The dog in this sculpture wears a collar, and a short piece of its lead should hang from it, with a ring and a snap hook dangling at the end.

- Collar: its loose end hangs straight down, 13 mm wide and 4 mm thick, for 56 mm. The lead is sewn flat on its outside, starting 2 mm below the top of that straight length.
- A metal keeper, 13 × 7 mm inside, goes round both, 45 mm below the lead's top.
- The ring hangs in a brass eyelet with a 5 mm barrel and a 9 mm rim, which must lie clear of the collar's end.
- Load: 9 g, swinging as the neck moves.
- Rain now and then. One piece a year.

It has to look and swing like a real lead, so it is leather, cut by hand with a knife and a punch. A cutting die would never pay for one strap.

The keeper sets the section: 13 mm wide and 3 mm thick fills its 7 mm depth together with the 4 mm collar. The strap is 78 mm long. Starting 2 mm down, it ends 24 mm below the collar's tip.

The 5 mm hole sits 70 mm from the top. That is 16 mm below the collar's tip, so the eyelet's 9 mm rim lies on the strap alone and can be closed from both sides. There are 4 mm of leather beside the hole and 5.5 mm below it, plenty for 9 g. The corners are rounded to 5 mm.

The model, in CadQuery:

```python
"""Lead."""

import cadquery as cq

LEAD_W = 13
LEAD_T = 3
LEAD_L = 78
LEAD_EYE = 70
EYELET_D = 5

lead = (
    cq.Workplane("YZ")
    .center(0, -LEAD_L / 2)
    .rect(LEAD_W, LEAD_L)
    .extrude(LEAD_T)
    .edges("|X")
    .fillet(5)
)
eyelet = cq.Workplane("YZ").center(0, -LEAD_EYE).circle(EYELET_D / 2).extrude(LEAD_T)

result = lead.cut(eyelet)
```
